The engine bay of our field robot needs a lid that one person opens by hand. Distances are from the middle of the hinge axis, at the lid's rear.

- The opening is about 1,210 mm wide and reaches 635 forward. The nose around it is a single curve of 4,500 radius, falling to the front.
- Two hinges sit 480 to either side. Each leaf has two M5 screws, 40 apart and 35 from the pin, and its underside lies 4.8 above the nose's surface.
- A flush latch sits on the centre line, 555 forward. Its body is 89.4 x 85.4, with two M4 screws 106 apart.
- A 4 mm foam strip, 10 wide, seals the lid at its front and sides and wants squeezing by about a third.
- Two ribs welded below, 585 to either side, take gas struts of 100 N each.
- The roof's front edge lies 5 behind the axis.

Room: 775 forward, and 815 to either side at the hinges. Rain, sun and engine heat. 30 a year.

Two light struts must hold the lid up, so weight decides the material. In 2.28 mm aluminium 5052 the panel weighs about 6.5 kg; the same sheet in steel would weigh 19.

That thickness also suits the seal. The hinge leaf lies 4.8 mm above the nose, so 2.5 mm remains under the sheet and the 4 mm foam is squeezed by 37%.

The nose curves in one direction only. The blank is therefore laser-cut flat and rolled to the same curve, with no forming tool. The outline overlaps the opening at the front and sides to give the seal a seat. It tapers from 1,584 mm at the hinges towards the front, where the corners are rounded at 150 mm.

Alone, the lid is not rainproof at the rear. The lid ends 5 mm in front of the hinge axis, which leaves an open slot of 10 mm to the roof, and rain also runs past the hinges' knuckles. The roof's designer is therefore asked for a rubber flap, 1,584 x 160 mm and 1.5 mm thick, that covers slot and hinges along the whole rear edge. Its rear 20 mm are bonded to the roof, from 60 to 80 mm behind the axis, and its front 20 mm lie loose on the lid. The 120 mm between them pass over the hinges, whose leaves reach 48 mm to either side of the axis and whose knuckles stand 17 mm above the roof. Both rear corners are notched by 20 x 20 mm to clear the side doors' hinges, and are bonded in front of the notch. Until the flap is fitted, rain gets into the engine bay.

All holes are cut in the flat: a 90 x 86 window for the latch, its two screw holes, and four 5.5 mm holes for the hinges. The ribs take the struts' push, so the sheet needs no folds. Hands lift the lid by its outer edge, which the laser leaves sharp, so it is rounded by 0.3 mm on both faces after cutting.

CAD program (build123d, mm):

```python
"""Hatch, as it lies shut on the robot: x across, y to the rear, z up from the floor.

The middle of the hinge axis is at (0, -955, 1423.04).
"""

import math
from build123d import *

X, Y, Z = Vector(1, 0, 0), Vector(0, 1, 0), Vector(0, 0, 1)
CUT = Mode.SUBTRACT
SIDES = (1, -1)  # left, right
SKIN = 2.28
PLATE = 4.76
THICK = 9.53
CLEAR = {3: 3.4, 4: 4.5, 5: 5.5, 6: 6.6, 8: 9, 10: 11, 12: 13.5, 14: 15.5}
EDGE_BREAK = 0.3  # on the outline, by which hands lift the lid
WIDTH = 2240
DOOR_X = 985
DOOR_FRONT = -950
EAVE_X, EAVE_Z = 822, 1413
SHOULDER_Z = 1225
BONNET_FRONT, BONNET_R = (-1735, 1184), 4500
ROOF_END = 1450
TAIL_KNEE = (1590, 1325)


def sin(a):
    return math.sin(math.radians(a))


def cos(a):
    return math.cos(math.radians(a))


def spot(at, way, x=None):
    """A place whose z points along way: the seat of a screw's head, a sensor's face."""
    way = Vector(way).normalized()
    x = Vector(x) if x else (X if abs(way.X) < 0.9 else Y)
    return Plane(at, x_dir=x - way * x.dot(way), z_dir=way).location


def carried(frames, places):
    return [f * p for f in frames for p in places]


def drills(places, d, depth, above=0):
    """Drill bodies, to be cut from a piece."""
    drill = Solid.make_cylinder(d / 2, depth + above, Plane.XY.offset(-depth))
    return [drill.moved(p) for p in places]


def bores(places, d):
    """Holes through the sheet that lies under each place."""
    return drills(places, d, 14, 2)


def grid(frame, xs, ys):
    return [frame * Pos(x, y) for x in xs for y in ys]


BONNET = RadiusArc(BONNET_FRONT, (DOOR_FRONT, EAVE_Z), BONNET_R)  # the top's line, as (y, z)
BONNET_CENTRE = Vector(0, BONNET.arc_center.X, BONNET.arc_center.Y)


def on_bonnet(x, y, proud=0):
    rise = (y - BONNET_CENTRE.Y) / BONNET_R
    way = Vector(0, rise, math.sqrt(1 - rise ** 2))
    return spot(BONNET_CENTRE + way * (BONNET_R + proud) + X * x, way)


ROOF_Z = 1410
ROOF_TOP = ROOF_Z + SKIN
LEAF = 3
KNUCKLE = 6
LEAF_HOLES = (40, 35)
HINGE_Z = ROOF_TOP + KNUCKLE
DOOR_SLOPE = math.degrees(math.atan2(EAVE_Z - SHOULDER_Z, DOOR_X - EAVE_X))
BACK_SLOPE = math.degrees(math.atan2(EAVE_Z - TAIL_KNEE[1], TAIL_KNEE[0] - ROOF_END))
pin_offset = lambda slope: (KNUCKLE - (HINGE_Z - EAVE_Z) * cos(slope)) / sin(slope)  # for the robot's other doors, not this lid
DOOR_STRUT_YS, BACK_STRUT_X = (-850, 270), 700  # these too belong to the other doors
HATCH_HINGES = [spot((x, DOOR_FRONT - 5, HINGE_Z + PLATE), Z, X) for x in (-480, 480)]
DOOR_HINGES = [spot((EAVE_X + pin_offset(DOOR_SLOPE), y - s * THICK / 2, HINGE_Z), Z, Y) for y, s in zip(DOOR_STRUT_YS, SIDES)]
BACK_HINGES = [spot((-s * (BACK_STRUT_X + THICK / 2), ROOF_END + pin_offset(BACK_SLOPE), HINGE_Z), Z, -X) for s in SIDES]
LEAF_SCREWS = grid(Pos(0, 0, LEAF - KNUCKLE), (-LEAF_HOLES[0] / 2, LEAF_HOLES[0] / 2), (LEAF_HOLES[1],))
HATCH_SEAL = (HATCH_HINGES[0].position - BONNET_CENTRE - X * HATCH_HINGES[0].position.X).length - KNUCKLE - SKIN - BONNET_R
HATCH_SLOPE = math.degrees(math.atan2(BONNET_CENTRE.Y - HATCH_HINGES[0].position.Y, HATCH_HINGES[0].position.Z - BONNET_CENTRE.Z))
HATCH_OUTLINE, HATCH_CORNER = ((0, -1712), (622, -1628), (720, -1380), (792, DOOR_FRONT - 9)), 150
HATCH_PLANE = Plane(on_bonnet(0, -1340))
HATCH_LEAVES, DOOR_LEAVES, BACK_LEAVES = ([p * Rot(slope, 0, 0) * Rot(0, 0, 180) for p in hinges] for hinges, slope in ((HATCH_HINGES, HATCH_SLOPE), (DOOR_HINGES, DOOR_SLOPE), (BACK_HINGES, BACK_SLOPE)))
LATCH_CUT = (90, 86)
HATCH_LATCH = on_bonnet(0, -1510, HATCH_SEAL + SKIN)
LATCH_SCREWS = grid(Pos(0, 0, 3), (-53, 53), (0,))


def latch_holes(place):
    with BuildPart() as holes:
        with BuildSketch(Plane(place).offset(2)):
            RectangleRounded(*LATCH_CUT, 8)
        extrude(amount=-12)
    return [holes.part.solid(), *bores(carried([place], LATCH_SCREWS), CLEAR[4])]


def hatch_outline():
    flat = [tuple(HATCH_PLANE.to_local_coords(on_bonnet(x, y).position))[:2] for x, y in HATCH_OUTLINE]
    other = [(-x, y) for x, y in flat]
    with BuildSketch() as outline:
        with BuildLine():
            ThreePointArc(other[1], flat[0], flat[1])
            ThreePointArc(*flat[1:])
            Line(flat[3], other[3])
            ThreePointArc(*other[1:])
        make_face()
        fillet(outline.vertices().sort_by(Axis.Y)[:2], HATCH_CORNER)
    return outline.sketch


def bonnet_sheet(under, t, outline):
    with BuildPart() as sheet:
        with Locations(BONNET_CENTRE):
            Cylinder(BONNET_R + under + t, WIDTH, rotation=(0, 90, 0))
            Cylinder(BONNET_R + under, WIDTH, rotation=(0, 90, 0), mode=CUT)
        extrude(outline, amount=60, both=True, mode=Mode.INTERSECT)
    return sheet.part


def creases(shape):
    """The edges where two faces meet at an angle."""
    faces = {}
    for face in shape.faces():
        for edge in face.edges():
            faces.setdefault(edge, []).append(face)
    return [e for e, f in faces.items() if len(f) == 2 and f[0].normal_at(e @ 0.5).get_angle(f[1].normal_at(e @ 0.5)) > 3]


def deburred(sheet, t):
    """The sheet with its outline rounded on both faces."""
    with BuildPart() as part:
        add(sheet)
        holes = {e for face in faces() for wire in face.inner_wires() for e in wire.edges()}
        corners = edges().filter_by(GeomType.LINE).filter_by(lambda e: e.length < 1.1 * t)
        fillet([e for e in creases(part.part) if e not in holes and e not in corners], EDGE_BREAK)
    return part.part


with BuildPart() as hatch:
    add(bonnet_sheet(HATCH_SEAL, SKIN, HATCH_PLANE * hatch_outline()))
    add([*latch_holes(HATCH_LATCH), *bores(carried(HATCH_LEAVES, LEAF_SCREWS), CLEAR[5])], mode=CUT)

result = deburred(hatch.part, SKIN)
```
